Pilots drop a battery pack into the open nose of a standing quadcopter, strap it and fly. Your part is what the pack lands on.

The pack is 38 mm along x, 58 mm along y and 78 mm tall, and weighs up to 330 g. Under full thrust, 56 N on 980 g in all, it presses down with 19 N. A 3 mm pad lies under it. A strap, 20 mm wide and 1.2 mm thick, loops round the pack in the y-z plane and must stay with the aircraft when the pack is out.

The part sits in a tube with 82 mm clear bore, on four M3 threads at radius 36 mm, on the diagonals, that face the nose. Two 5.5 mm power leads pass at x 31, y ±5.5 mm. The part goes in from the nose. Quantity: 300 a year.

The pack must find its place blind, at the bottom of a tube. Two cheeks, 22 mm high, wrap its corners with 0.5 mm play a side, and a small chamfer leads it in. Between them a 22 mm gap leaves the strap free.

The floor is 3 mm thick and takes the 19 N to four arms that end 39.5 mm from the axis, 1.5 mm inside the bore. The strap passes under it through two closed slots with a 3 mm bar outside each, and is bonded to the floor's underside, so it cannot slide or fall out when undone.

The tray is printed in ASA, cheeks up. The cheeks are 1.3 mm thick. Their windows save weight and have peaked tops, which print without support. Six openings lighten the floor, and the pad bridges them. At x the tray ends 20.8 mm from the axis, and the power leads pass 7 mm further out.

CAD program (FreeCAD, mm):

```python
"""Battery tray. The pack's stop, with two cheeks that wrap round its corners, and two closed slots that keep the strap."""

import FreeCAD as App
import Part
from FreeCAD import Vector

WINGS = (45, 135, 225, 315)
M3_CLEAR = 3.4
PACK_T = 38
PACK_W = 58
SHELF_T = 3
SHELF_SCREW_R = 36
SHELF_ARM = 7
GUIDE_T, GUIDE_H, GUIDE_PLAY = 1.3, 22, 0.5
STRAP_W = 20
STRAP_SLOT = 2.4
STRAP_BAR = 3


def block(length, width, height, x=0, y=0, z=0):
    """A box centred on x and y that stands on z."""
    return Part.makeBox(length, width, height, Vector(x - length / 2, y - width / 2, z))


def rounded_plate(length, width, radius, x=0, y=0):
    """A piece as thick as the shelf, with rounded corners."""
    plate = block(length, width, SHELF_T, x, y, -SHELF_T)
    return plate.makeFillet(radius, [e for e in plate.Edges if e.BoundBox.ZLength > SHELF_T / 2])


room = (PACK_T + 2 * GUIDE_PLAY, PACK_W + 2 * GUIDE_PLAY)
outside = [side + 2 * GUIDE_T for side in room]

# shelf
start, half = SHELF_SCREW_R - 12, SHELF_ARM / 2
a = Vector(start, -half, -SHELF_T)
b = Vector(SHELF_SCREW_R, -half, -SHELF_T)
tip = Vector(SHELF_SCREW_R + half, 0, -SHELF_T)
c = Vector(SHELF_SCREW_R, half, -SHELF_T)
d = Vector(start, half, -SHELF_T)
outline = Part.Wire([
    Part.LineSegment(a, b).toShape(),
    Part.Arc(b, tip, c).toShape(),
    Part.LineSegment(c, d).toShape(),
    Part.LineSegment(d, a).toShape(),
])
arm = Part.Face(outline).extrude(Vector(0, 0, SHELF_T))
screw = Part.makeCylinder(M3_CLEAR / 2, SHELF_T, Vector(SHELF_SCREW_R, 0, -SHELF_T))

shelf = block(*outside, SHELF_T, z=-SHELF_T).multiFuse(
    [rounded_plate(STRAP_W + 2 + 2 * STRAP_BAR, PACK_W + 2 * (STRAP_SLOT + STRAP_BAR), 2)]
    + [arm.rotated(Vector(), Vector(0, 0, 1), angle) for angle in WINGS]
).removeSplitter()

holes = [screw.rotated(Vector(), Vector(0, 0, 1), angle) for angle in WINGS]
holes += [rounded_plate(15, 14, 3, x, y) for x in (-9, 9) for y in (-17, 0, 17)]
holes += [
    block(STRAP_W + 2, STRAP_SLOT, SHELF_T, y=side * (PACK_W + STRAP_SLOT) / 2, z=-SHELF_T)
    for side in (-1, 1)
]
for hole in holes:
    shelf = shelf.cut(hole)

# cheeks
guide = block(*outside, GUIDE_H).cut(block(*room, GUIDE_H))
mouth = [
    e for e in guide.Edges
    if abs(e.CenterOfMass.z - GUIDE_H) < 0.01
    and abs(e.CenterOfMass.x) < room[0] / 2 + 0.01
    and abs(e.CenterOfMass.y) < room[1] / 2 + 0.01
]
guide = guide.makeChamfer(0.4, mouth)
guide = guide.cut(block(STRAP_W + 2, 2 * PACK_W, GUIDE_H))
for y in (-12.5, 12.5):
    points = [(-10, 2), (10, 2), (10, GUIDE_H - 14), (0, GUIDE_H - 3), (-10, GUIDE_H - 14), (-10, 2)]
    window = Part.Face(Part.makePolygon([Vector(-PACK_T, y + u, v) for u, v in points]))
    guide = guide.cut(window.extrude(Vector(2 * PACK_T, 0, 0)))

result = shelf.fuse(guide).removeSplitter()
Part.show(result)
```
